The hand of a palletizing robot tilts on a steel hub, and this gear turns the hub. Torque is 1,135 N m rated and 2,800 N m peak, in both directions, in oil.

Distances are measured outward from the arm's mid-plane, along the tilt axis:
- The hub's disc is 203.97 mm across, from 129 to 137 mm, with sixteen M8 threads on a 184 mm circle.
- A fixed bearing boss, 162 mm across, surrounds the axis up to 127 mm.
- The gear room's floor is at 100 mm, and its wall is at 124.5 mm radius.
- The driving pinion has 17 teeth of module 4, lies 152 mm from the axis and spans 103 to 137 mm.

The gear and hub are joined on the bench before they go in. We have no tooth grinder. 1,500 a year.

The pinion and its distance fix the teeth: 2 x 152 / 4 - 17 = 59. The bearing boss fills the middle, so the gear becomes a toothed rim that reaches round it.

The teeth are 32 mm wide, from 104 to 136 mm, inside the pinion's face. A 12 mm flange runs inward to 84 mm radius, which clears the boss by 3 mm. A 204 mm bore centres the rim on the hub's disc.

Sixteen M8 screws pass through the flange from the inner side, where their heads lie in a recess beside the boss. At 25 kN each they hold 16 x 25 x 0.15 x 0.092 = 5.5 kN m by friction, twice the peak.

I turn the blank from a ring of 16MnCr5, then hob and case-harden it and grind the bore. The flanks stay as hardened, so the teeth are cut slightly thin to leave room for growth.

The part in CadQuery (millimetres):

```python
"""Tilt wheel."""

import math
import cadquery as cq


def sin(angle):
    return math.sin(math.radians(angle))


def cos(angle):
    return math.cos(math.radians(angle))


def polar(radius, angle):
    return radius * cos(angle), radius * sin(angle)


def ring(circle, count):
    return [polar(circle / 2, 360 * k / count) for k in range(count)]


LEAD_IN = 0.8
CLEAR = {3: 3.4, 4: 4.5, 5: 5.5, 6: 6.6, 8: 9, 10: 11, 12: 13.5, 16: 17.5, 24: 26}
BACKLASH = {1.5: 0.16, 2: 0.22, 3: 0.28, 4: 0.3}
TILT_STAGES = ((4, 59, 17), (2, 108, 21), (1.5, 97, 17))  # at peak torque 600 MPa in the roots and 1580 MPa on the flanks, at rated 240 and 1010
TILT_BOSS_R = 81
TILT_WHEEL_SPAN = (104, 136)
HUB_D, HUB_WEB, RIM_SEAT, RIM_SCREWS = 204, (129, 137), 117, ring(184, 16)


def tip(module, count):
    return module * (count / 2 + 1)


def cut_teeth(blank, module, count, span):
    """Involute teeth of 20 degrees in a blank; the first tooth stands on +x."""
    pitch = module * count / 2
    base, root, outer = pitch * cos(20), pitch - 1.25 * module, pitch + 1.1 * module
    involute = lambda r: math.degrees(math.sqrt((r / base) ** 2 - 1) - math.acos(base / r))
    half = lambda r: math.degrees((math.pi * module - BACKLASH[module]) / (4 * pitch)) + involute(pitch) - involute(r)
    radii = [root + (outer - root) * f for f in (0, 0.12, 0.35, 0.65, 1)]
    flanks = [[polar(r, half(r)) for r in radii], [polar(r, 360 / count - half(r)) for r in radii]]
    gap = (
        cq.Workplane("XY", origin=(0, 0, span[0]))
        .moveTo(*flanks[0][0])
        .spline(flanks[0][1:], includeCurrent=True)
        .lineTo(*polar(outer + module, 180 / count))
        .lineTo(*flanks[1][-1])
        .spline(flanks[1][-2::-1], includeCurrent=True)
        .close()
        .extrude(span[1] - span[0])
        .val()
    )
    gaps = [gap.rotate(cq.Vector(0, 0, 0), cq.Vector(0, 0, 1), 360 * k / count) for k in range(count)]
    return blank.cut(cq.Compound.makeCompound(gaps))


TILT_TIP = tip(*TILT_STAGES[0][:2])
TILT_WHEEL_PROFILE = [(100, TILT_WHEEL_SPAN[0]), *((TILT_TIP, z) for z in TILT_WHEEL_SPAN), (HUB_D / 2 + LEAD_IN, TILT_WHEEL_SPAN[1]), (HUB_D / 2, TILT_WHEEL_SPAN[1] - LEAD_IN),
                      (HUB_D / 2, HUB_WEB[0]), (TILT_BOSS_R + 3, HUB_WEB[0]), (TILT_BOSS_R + 3, RIM_SEAT), (100, RIM_SEAT)]

screws = (
    cq.Workplane("XY", origin=(0, 0, RIM_SEAT - 1))
    .pushPoints(RIM_SCREWS)
    .circle(CLEAR[8] / 2)
    .extrude(HUB_WEB[0] - RIM_SEAT + 2)
)

wheel = (
    cq.Workplane("XZ")
    .polyline(TILT_WHEEL_PROFILE)
    .close()
    .revolve(360, (0, 0, 0), (0, 1, 0))
    .cut(screws)
)

result = cut_teeth(wheel, *TILT_STAGES[0][:2], TILT_WHEEL_SPAN)
```
